- Job: roof of an outdoor servo's gear room, and its mounting to the car. 30,000 a year.
- Datum: middle of the servo's base; x toward the output.
- Below: a 40.3 x 20.2 mm deck, seam at 23.6. Its neck is 1.4 high, 1.15 inside the outline, and carries a 0.6 cord.
- Tray: fixing face at 24.2; 4.5 holes on 48 x 10.
- Output, x 9.6: bearing Ø10 x 2.5 from 33.2; shaft Ø6 with a 0.8 cord above it. Sideways 105 N, plus 265 N in knocks.
- Bushes 1.8 long from 33.2: Ø6 at x −1.4, Ø3 at x −10.4. Seats true within 0.04.
- Gears: Ø17.2 at x 9.6 up to 30.25; Ø15.03 at x −1.4 up to 32.9.
- Stop: the output's dog, radius 7.6, up to 33.0 with its outer top edge chamfered 0.5, ±9° about +x at neutral, halts at ±100° under 3.43 N m.
- Tapping screws 2 mm, x ±17.2, y ±7.15, tips at 29.7.
- A 15 x 11.4 label on top.

One moulding in PA6-GF30 can be roof, mount and end stop together. The mould parts under the tabs. The register and the three upper seats are then milled in one set-up, since a mould alone won't hold 0.04 mm.

Walls are 1.2 mm, which leaves the Ø17.2 gear about 0.2 mm a side at its upper face. The tabs are 2.3 mm thick and 54 mm over their ends, with a sloping rib between each pair of holes. Bosses round the bearing and bushes are joined by a spine 4 mm wide.

The dog meets two solid lugs flat on. The contact is about 6 mm² at a mean radius of 6.35 mm, so 540 N press it with 90 MPa.

Above the bearing the cord sits in a Ø7.25 seat, which squeezes it by 21%. The deck's cord is squeezed by a 45° chamfer at the mouth of the recess.

The front screw holes are the tight spot: about 0.8 mm of wall remains between pilot and gear room.

The model, in CadQuery:

```python
"""Gear cover."""

from math import atan2, cos, hypot, radians, sin, sqrt, tan
import cadquery as cq

LENGTH, WIDTH, CORNER = 40.3, 20.2, 1.0
END, SIDE = LENGTH / 2, WIDTH / 2
DECK_SEAM = 23.6
DRAFT = 1.0
FINE_DRAFT = 0.6
SCREW_X, SCREW_Y = 17.2, 7.15
SCREW_PILOT = 1.6
SCREW_BOSS = 1.9
RUNNING_ROOM = 0.25
SCREWS = [(i * SCREW_X, j * SCREW_Y) for i in (1, -1) for j in (1, -1)]
NECK_INSET = 1.15
NECK_CORNER = 1.8
LIP_HEIGHT = 1.4
SEAM_LAND = 0.3
RECESS_DEPTH = LIP_HEIGHT + 0.1
REGISTER_PLAY = 0.02
TAB_LOW, TAB_HIGH, TAB_SPAN, TAB_CORNER = 24.2, 26.5, 54.0, 2.0
MOUNT_PITCH, MOUNT_D, MOUNT_SLOT = (48.0, 10.0), 4.5, 2.7  # standard servo mount, 48 x 10
RIB_WIDTH, RIB_PROFILE = 1.1, [(21.6, 28.6), (23.5, 27.1), (26.9, TAB_HIGH)]
ROOF, END_BOW, EDGE_RADIUS, CREASE_RADIUS = 35.65, 38.0, 2.0, 2.2
BEVEL_FOOT, BEVEL_TOP_X = 31.0, 16.7
SLOPE_TOP_X, SLOPE_STEP, SLOPE_FOOT = -12.4, 0.25, 32.9
LOUVRES, LOUVRE_WIDTH, LOUVRE_RISE = [(-14.9, 7.0), (-16.3, 5.4), (-17.7, 4.4)], 0.7, 0.2  # x and length
SHOULDER_Y, SHOULDER_DEPTH, SHOULDER_END, TAB_EDGE, TAB_BLEND = 7.7, 0.35, 14.0, 0.2, 0.5
POD_CENTRE, POD_D, POD_CORNER, POD_SETBACK = (-18.6, 9.4), 13.4, 0.9, 0.5
POD_LOW, POD_TILT, POD_BEVEL, POD_EDGE = 33.5, 20.0, 48.0, 0.4
BOSS_RADII, BOSS_BOW, BOSS_CORNER, BOSS_BLEND = (6.0, 6.6), 14.0, 4.5, 0.5
BOSS_TOP, BOSS_EDGE, BOSS_DRAFT, SHAFT_HOLE = 37.2, 0.35, 8.0, 6.2
LABEL_X = -4.0
LABEL_SIZE = (15.0, 11.4)
LABEL_CORNER = 1.0
LABEL_SEAT = 35.95
COVER_WALL, BOSS_LEVEL, PILOT_TOP, BUSH_WALL, SPINE_WIDTH = 1.2, 33.3, 30.6, 1.6, 4.0
SEAL_SEAT_D = 7.25
SEAL_SEAT_TOP = 36.65
SEAL_MOUTH_ANGLE = 30


class Gear:
    """An involute spur gear; its addendum is in modules."""

    def __init__(self, module, teeth, shift, backlash, addendum=1.0, pressure_angle=20):
        self.module = module
        self.teeth = teeth
        self.shift = shift
        self.backlash = backlash
        self.addendum = addendum
        self.pressure_angle = pressure_angle

    @property
    def pitch_r(self):
        return self.module * self.teeth / 2

    @property
    def tip_r(self):
        return self.pitch_r + self.module * (self.addendum + self.shift)


SECOND_PINION, THIRD_WHEEL = Gear(0.3, 11, 0.45, 0.015, 0.95), Gear(0.3, 49, -0.45, 0.015)
THIRD_PINION, OUTPUT_WHEEL = Gear(0.4, 13, 0.5, 0.015, 0.95, 25), Gear(0.4, 42, -0.5, 0.015, 1.0, 25)
OUTPUT_X = 9.6
CENTRE_X = OUTPUT_X - OUTPUT_WHEEL.pitch_r - THIRD_PINION.pitch_r
FAR_X = CENTRE_X - THIRD_WHEEL.pitch_r - SECOND_PINION.pitch_r
BORE_EDGE = 0.1
BREAK = 0.2
FIRST_Z = 22.85
FIRST_LENGTH = 2.95
THIRD_Z = FIRST_Z + FIRST_LENGTH
THIRD_LENGTH = 7.25
PIN_BUSH_D = 6.0
SPINDLE_BUSH_D = 3.0
BUSH_LENGTH = 1.8
BUSH_GRIP = 0.03
END_FLOAT = 0.15
UPPER_BUSH_Z = THIRD_Z + THIRD_LENGTH + END_FLOAT
DOG_HALF_ANGLE = 9
LUG_LOW, LUG_SIZE = 30.5, (7.0, 5.0)
TRAVEL = 100


class Bearing:
    """A ball bearing's sizes, with the outside of its inner ring and the bore of its outer one."""

    def __init__(self, bore, d, width, inner_d, outer_bore):
        self.bore = bore
        self.d = d
        self.width = width
        self.inner_d = inner_d
        self.outer_bore = outer_bore


UPPER_BEARING = Bearing(6.0, 10.0, 2.5, 7.1, 8.9)
COVER_SEAT_D = UPPER_BEARING.d + 0.01
UPPER_BEARING_Z, LEAD_IN = 33.2, 0.3
COVER_SEAT_TOP = UPPER_BEARING_Z + UPPER_BEARING.width + END_FLOAT


def level(z):
    return cq.Workplane("XY", origin=(0, 0, z))


def drafted(plan, start, end, angle=DRAFT):
    """A plan extruded from one height to another; it narrows on the way by its draft."""
    return level(start).placeSketch(plan).extrude(end - start, taper=angle)


def turned(points, place=(0, 0)):
    """A solid of revolution about an upright axis, from the (radius, z) corners of its half section."""
    return cq.Workplane("YZ", origin=(*place, 0)).polyline(points).close().revolve(360, (0, 0, 0), (0, 1, 0))


def drafted_disc(d, place, start, end, angle=DRAFT):
    """A disc extruded from one height to another; a negative draft widens it."""
    end_r = d / 2 - abs(end - start) * tan(radians(angle))
    return turned([(0, start), (d / 2, start), (end_r, end), (0, end)], place)


def rounded(length, width, radius, places=((0, 0),)):
    return cq.Sketch().push(places).rect(length, width).reset().vertices().fillet(radius).reset()


def outline(inset=0.0):
    """The case's plan, or a line of its joints that lies so far inside it."""
    return rounded(LENGTH - 2 * inset, WIDTH - 2 * inset, NECK_CORNER + NECK_INSET - inset if inset else CORNER)


def recess(seam, play):
    """The room for a neck, with the chamfer that squeezes its ring."""
    hollow = level(seam).placeSketch(outline(NECK_INSET - play)).extrude(RECESS_DEPTH)
    return hollow.union(drafted(outline(SEAM_LAND), seam, seam + NECK_INSET, 45))


def corner_blocks(radius):
    """Four blocks that fill the case's corners round the screws."""
    places = [(x + 3 * x / SCREW_X, y + 3 * y / SCREW_Y) for x, y in SCREWS]
    return rounded(6 + 2 * radius, 6 + 2 * radius, radius, places)


def seat(x, d, mouth, floor, edge=LEAD_IN, angle=45):
    """The room for a bush, bearing or seal, with a lead-in at its mouth."""
    return turned(
        [(0, mouth), (d / 2 + edge, mouth), (d / 2, mouth + edge / tan(radians(angle))), (d / 2, floor), (0, floor)],
        (x, 0),
    )


def hood(inset=0.0):
    """The gear cover's hood, or with an inset the room inside it: a bevel at the output end and a slope at the rear."""
    top, bow_x = ROOF - inset, END - END_BOW
    bevel = atan2(ROOF - BEVEL_FOOT, END - BEVEL_TOP_X)
    slope = atan2(ROOF - SLOPE_STEP - SLOPE_FOOT, END + SLOPE_TOP_X)

    # Straight sides and bowed ends
    low_y = SIDE - inset
    top_y = low_y - (top - TAB_LOW) * tan(radians(DRAFT))
    solid = (
        cq.Workplane("YZ", origin=(-TAB_SPAN / 2, 0, 0))
        .polyline([(-low_y, TAB_LOW), (low_y, TAB_LOW), (top_y, top), (-top_y, top)])
        .close()
        .extrude(TAB_SPAN)
    )
    for s in (1, -1):
        solid = solid.intersect(drafted_disc(2 * (END_BOW - inset), (s * bow_x, 0), TAB_LOW, top))

    r = BEVEL_TOP_X - inset / sin(bevel) - bow_x
    solid = solid.cut(turned([(r, ROOF), (r + 6, ROOF - 6 * tan(bevel)), (r + 6, ROOF)], (bow_x, 0)))
    z = ROOF - SLOPE_STEP - inset / cos(slope)
    solid = solid.cut(
        cq.Workplane("XZ", origin=(0, WIDTH, 0))
        .polyline([
            (SLOPE_TOP_X + 2, z + 2 * tan(slope)),
            (SLOPE_TOP_X - 9, z + 2),
            (SLOPE_TOP_X - 9, z - 9 * tan(slope)),
        ])
        .close()
        .extrude(2 * WIDTH)
    )
    solid = (
        solid.edges()
        .filter(lambda e: e.Center().z > TAB_HIGH and e.BoundingBox().ylen > SIDE)
        .fillet(CREASE_RADIUS - inset)
    )
    return (
        solid.edges()
        .filter(lambda e: e.Center().z > TAB_LOW + 0.1 and e.BoundingBox().ylen < 1 and abs(e.Center().y) > SIDE / 2)
        .fillet(EDGE_RADIUS - inset)
    )


def beyond(origin, x_dir, normal):
    """A large block on the outer side of a plane."""
    return cq.Workplane(cq.Plane(origin, x_dir, normal)).rect(100, 100).extrude(50)


def pod():
    """The rounded lump on the hood's far rear corner, over a case screw."""
    x = END - END_BOW + sqrt(END_BOW**2 - SIDE**2)
    wire = (
        cq.Workplane("XY")
        .moveTo(x, -SIDE)
        .threePointArc((END, 0), (x, SIDE))
        .lineTo(-x, SIDE)
        .threePointArc((-END, 0), (-x, -SIDE))
        .close()
        .val()
    )
    plan = cq.Sketch().face(wire).vertices().fillet(POD_CORNER).reset()
    tilt, bevel = radians(POD_TILT), radians(POD_BEVEL)
    return (
        drafted(plan, TAB_LOW, BOSS_TOP)
        .translate((POD_SETBACK, 0, 0))
        .intersect(drafted_disc(POD_D, POD_CENTRE, TAB_LOW + 1, BOSS_TOP, BOSS_DRAFT))
        .cut(beyond((*POD_CENTRE, POD_LOW), (0, 1, 0), (-sin(tilt), 0, cos(tilt))))
        .faces(">Z")
        .edges()
        .fillet(POD_EDGE)
        .cut(beyond((0, SIDE, POD_LOW - POD_EDGE), (1, 0, 0), (0, cos(bevel), sin(bevel))))
    )


def shoulder():
    """The shallow rebate along the roof's far edge, which fades out toward the output end."""
    rise = SHOULDER_DEPTH / (SHOULDER_END - SLOPE_TOP_X)
    length = END - SLOPE_TOP_X + 2
    section = (
        cq.Workplane("YZ", origin=(SLOPE_TOP_X - 2, 0, 0))
        .polyline([
            (SHOULDER_Y - 1, ROOF + 0.7),
            (SHOULDER_Y + 0.5, ROOF - SHOULDER_DEPTH),
            (SIDE + 1, ROOF - SHOULDER_DEPTH - 0.3),
            (SIDE + 1, ROOF + 0.7),
        ])
        .close()
        .val()
    )
    return cq.Workplane(obj=cq.Solid.extrudeLinear(section, [], cq.Vector(length, 0, length * rise)))


def output_boss():
    """Four bowed sides with round corners, blended into the roof."""
    foot = ROOF - 0.05
    # The corner where two neighbouring bows cross
    a, b = BOSS_BOW - BOSS_RADII[0], BOSS_BOW - BOSS_RADII[1]
    c = hypot(a, b)
    reach = sqrt(BOSS_BOW**2 - c**2 / 4) / c
    x, y = reach * b - a / 2, reach * a - b / 2
    wire = (
        cq.Workplane("XY")
        .moveTo(x, -y)
        .threePointArc((BOSS_RADII[0], 0), (x, y))
        .threePointArc((0, BOSS_RADII[1]), (-x, y))
        .threePointArc((-BOSS_RADII[0], 0), (-x, -y))
        .threePointArc((0, -BOSS_RADII[1]), (x, -y))
        .close()
        .val()
    )
    plan = cq.Sketch().face(wire).vertices().fillet(BOSS_CORNER).reset()
    boss = (
        drafted(plan, foot, BOSS_TOP, BOSS_DRAFT)
        .faces(">Z")
        .edges()
        .fillet(BOSS_EDGE)
        .union(level(foot - 0.5).circle(SIDE).extrude(0.5))
    )
    boss = (
        boss.edges()
        .filter(lambda e: abs(e.Center().z - foot) < 0.01 and e.Length() < WIDTH)
        .fillet(BOSS_BLEND)
    )
    rim = boss.faces("|Z").faces(">Z[1]").val()
    boss = boss.cut(cq.Workplane(obj=cq.Solid.extrudeLinear(rim, cq.Vector(0, 0, -0.5))))
    return boss.translate((OUTPUT_X, 0, 0))


def stop_lugs():
    """Two solid blocks between roof and side wall, clear of the third wheel; the output gear's dog meets one flat on at each end of the travel."""
    lugs = cq.Workplane("XY")
    for s in (1, -1):
        lugs = lugs.union(
            level(ROOF)
            .center(UPPER_BEARING.d / 2 + 0.1 + LUG_SIZE[0] / 2, s * LUG_SIZE[1] / 2)
            .rect(*LUG_SIZE)
            .extrude(LUG_LOW - ROOF, taper=FINE_DRAFT)
            .rotate((0, 0, 0), (0, 0, 1), s * (TRAVEL + DOG_HALF_ANGLE))
            .translate((OUTPUT_X, 0, 0))
        )
    return lugs.cut(drafted_disc(2 * (THIRD_WHEEL.tip_r + RUNNING_ROOM), (CENTRE_X, 0), ROOF, LUG_LOW, -FINE_DRAFT))


screw_blocks = drafted(corner_blocks(SCREW_BOSS + 0.1), ROOF, DECK_SEAM, FINE_DRAFT).cut(
    drafted_disc(2 * (OUTPUT_WHEEL.tip_r + RUNNING_ROOM), (OUTPUT_X, 0), DECK_SEAM, LUG_LOW + 0.1, FINE_DRAFT)
)

bosses = (
    level(ROOF)
    .center((OUTPUT_X + FAR_X) / 2, 0)
    .rect(OUTPUT_X - FAR_X, SPINE_WIDTH)
    .extrude(BOSS_LEVEL - ROOF, taper=DRAFT)
)
for x, r in (
    (OUTPUT_X, UPPER_BEARING.d / 2 + COVER_WALL),
    (CENTRE_X, PIN_BUSH_D / 2 + BUSH_WALL),
    (FAR_X, SPINDLE_BUSH_D / 2 + BUSH_WALL),
):
    bosses = bosses.union(drafted_disc(2 * r, (x, 0), ROOF, BOSS_LEVEL))

inside = hood(COVER_WALL).cut(screw_blocks).cut(bosses).cut(stop_lugs())

rebate, lump = shoulder(), pod()
cover = (
    hood()
    .cut(rebate)
    .cut(rebate.mirror("XZ"))
    .union(lump)
    .union(lump.mirror("XZ"))
    .union(level(DECK_SEAM).placeSketch(outline()).extrude(TAB_LOW - DECK_SEAM))
)

# Mounting tabs with their slotted holes, ribs and blends
mount_x, mount_y = MOUNT_PITCH[0] / 2, MOUNT_PITCH[1] / 2
slot_low = MOUNT_SLOT / 2
slot_high = slot_low + (TAB_HIGH - TAB_LOW) * tan(radians(DRAFT))
slot = (
    cq.Workplane("YZ", origin=(TAB_SPAN / 2 - MOUNT_D / 2, mount_y, 0))
    .polyline([(-slot_low, TAB_LOW), (slot_low, TAB_LOW), (slot_high, TAB_HIGH), (-slot_high, TAB_HIGH)])
    .close()
    .extrude(MOUNT_D)
)
mount = (
    drafted_disc(MOUNT_D, (mount_x, mount_y), TAB_LOW, TAB_HIGH, -DRAFT)
    .rotate((mount_x, mount_y, 0), (mount_x, mount_y, 1), -90)
    .union(slot)
)
plate = drafted(rounded(TAB_SPAN, WIDTH, TAB_CORNER), TAB_LOW, TAB_HIGH)
for hole in (mount, mount.mirror("XZ")):
    plate = plate.cut(hole).cut(hole.mirror("YZ"))
plate = plate.faces(">Z").edges().fillet(TAB_EDGE)

rib = (
    cq.Workplane("XZ", origin=(0, RIB_WIDTH / 2, 0))
    .polyline([
        (END - 1, RIB_PROFILE[0][1]),
        (END - 1, TAB_HIGH - 0.5),
        (RIB_PROFILE[-1][0], TAB_HIGH - 0.5),
        *RIB_PROFILE[::-1],
    ])
    .close()
    .extrude(RIB_WIDTH)
    .edges()
    .filter(lambda e: e.Center().z > TAB_HIGH and e.BoundingBox().xlen > 1)
    .fillet(TAB_EDGE)
)

cove_r, cove_z = END_BOW - 0.1, TAB_HIGH - 0.03
cove_mid = TAB_BLEND * (1 - sqrt(0.5))
cove = (
    cq.Workplane("YZ", origin=(END - END_BOW, 0, 0))
    .moveTo(cove_r - TAB_BLEND, cove_z - TAB_BLEND)
    .lineTo(cove_r + TAB_BLEND, cove_z - TAB_BLEND)
    .lineTo(cove_r + TAB_BLEND, cove_z)
    .threePointArc((cove_r + cove_mid, cove_z + cove_mid), (cove_r, cove_z + TAB_BLEND))
    .lineTo(cove_r - TAB_BLEND, cove_z + TAB_BLEND)
    .close()
    .revolve(360, (0, 0, 0), (0, 1, 0))
    .intersect(cq.Workplane("XY").box(10, WIDTH - EDGE_RADIUS, 2).translate((END, 0, TAB_HIGH)))
)
cover = cover.union(plate)
for part in (rib, cove):
    cover = cover.union(part).union(part.rotate((0, 0, 0), (0, 0, 1), 180))

# Label seat, louvres on the rear slope, and the output boss
label = rounded(LABEL_SIZE[0] + 0.4, LABEL_SIZE[1] + 0.4, LABEL_CORNER + 0.2)
cover = cover.union(drafted(label, ROOF - 0.5, LABEL_SEAT, BOSS_DRAFT).translate((LABEL_X, 0, 0)))
fall = (ROOF - SLOPE_STEP - SLOPE_FOOT) / (END + SLOPE_TOP_X)
for x, length in LOUVRES:
    cover = cover.union(
        cq.Workplane("XY")
        .box(LOUVRE_WIDTH, length, 2 * LOUVRE_RISE)
        .translate((x, 0, ROOF - SLOPE_STEP + (x - SLOPE_TOP_X) * fall))
    )
cover = cover.union(output_boss())

# The gear room, the joint's recess, and the seats of bearing, seal, bushes and screws
cover = (
    cover.cut(inside)
    .cut(recess(DECK_SEAM, REGISTER_PLAY))
    .cut(seat(OUTPUT_X, COVER_SEAT_D, BOSS_LEVEL, COVER_SEAT_TOP, BORE_EDGE))
    .cut(seat(OUTPUT_X, SEAL_SEAT_D, COVER_SEAT_TOP, SEAL_SEAT_TOP, BREAK, SEAL_MOUTH_ANGLE))
    .cut(level(SEAL_SEAT_TOP).center(OUTPUT_X, 0).circle(SHAFT_HOLE / 2).extrude(BOSS_TOP - SEAL_SEAT_TOP))
)
for x, d in ((CENTRE_X, PIN_BUSH_D), (FAR_X, SPINDLE_BUSH_D)):
    cover = cover.cut(seat(x, d - BUSH_GRIP, BOSS_LEVEL, UPPER_BUSH_Z + BUSH_LENGTH, BORE_EDGE))
for place in SCREWS:
    cover = cover.cut(drafted_disc(SCREW_PILOT + 0.05, place, DECK_SEAM + RECESS_DEPTH, PILOT_TOP, FINE_DRAFT))

result = cover
```
